A short belt conveyor on a marking station stands above the worktop on two supports, 120 a year. From the conveyor's centre line, its brackets have feet 80 mm wide, reaching from 125 to 153 mm out on each side and resting 88 mm above the worktop; their fixing points are 143 mm out and 21 mm either side of the support's middle. The worktop is 8 mm aluminium, free for 215 mm to front and rear of the centre line. With a 5 kg part at the conveyor's end, the more heavily loaded support carries about 150 N, and somebody leaning on the conveyor's end can put 165 N across one support. Cables must be able to pass underneath.

The space below must stay open, so the support is a bridge: one sheet folded to a hat, 335 mm across its walls and 88 mm high, with a 32 mm foot turned out at each side. Its feet end 199.5 mm from the centre line, inside the free space, and their screws can be reached from above. The hat is open only toward the conveyor's ends. Cables from rear to front pass between the two supports, whose middles are 578 mm apart: that leaves 578 - 212 = 366 mm.

The walls stand 167 mm out, just outside the conveyor's feet, so the load has not far to go. It comes down the brackets' uprights, at the inner edge of their feet, about 41 mm from the middle of the wall: 75 N x 41 mm = 3.1 N·m on each side, at most 14 MPa in the sheet chosen below, so the top hardly bends.

I use 2.5 mm DC01, 212 mm wide. Leaning puts 165 N across one support; its two walls, held at top and bottom, see 82 x 88 / 2 = 3.6 N·m each, or 16 MPa. The width also spreads the foot screws to 150 mm, which steadies the conveyor lengthwise.

The top has four 6.4 mm holes for M5 clinch nuts, so the conveyor is screwed down from above and nobody has to hold nuts underneath. Four folds need no tool of their own at this number. It is powder coated against rust.

The model, in CadQuery:

```python
"""Pedestal."""

import cadquery as cq

CLEAR = {3: 3.4, 4: 4.5, 5: 5.5, 6: 6.6, 8: 9}
CLINCH = {3: 4.2, 4: 5.4, 5: 6.4}  # holes for clinch nuts
TRACK = 30
TRACK_GAUGE = 220
TRACK_OUT = (TRACK_GAUGE + TRACK) / 2
PEDESTAL_W = 212
PEDESTAL_D = 335
PEDESTAL_H = 88
PEDESTAL_T = 2.5
PEDESTAL_FOOT = 32
PEDESTAL_SCREWS = (75, 185)
ANGLE_HOLE_X = 21
ANGLE_HOLE_Y = 18

t, y = PEDESTAL_T, PEDESTAL_D / 2
half = [(y, PEDESTAL_H), (y, t), (y + PEDESTAL_FOOT, t), (y + PEDESTAL_FOOT, 0), (y - t, 0), (y - t, PEDESTAL_H - t)]

hat = (
    cq.Workplane("YZ", origin=(-PEDESTAL_W / 2, 0, 0))
    .polyline(half + [(-a, b) for a, b in half[::-1]])
    .close()
    .extrude(PEDESTAL_W)
)

# bends, with an inside radius of one thickness
hat = hat.edges("|X").edges("(>>Z[1] or >>Z[-2]) exc (>Y or <Y)").fillet(t)
hat = hat.edges("|X").edges("(<Z or >Z) exc (>Y or <Y)").fillet(2 * t)

hat = (
    hat.copyWorkplane(cq.Workplane("XY", origin=(0, 0, t)))
    .rarray(2 * PEDESTAL_SCREWS[0], 2 * PEDESTAL_SCREWS[1], 2, 2)
    .hole(CLEAR[6], t)
    .copyWorkplane(cq.Workplane("XY", origin=(0, 0, PEDESTAL_H)))
    .rarray(2 * ANGLE_HOLE_X, 2 * (TRACK_OUT + ANGLE_HOLE_Y), 2, 2)
    .hole(CLINCH[5], t)
)

result = hat
```
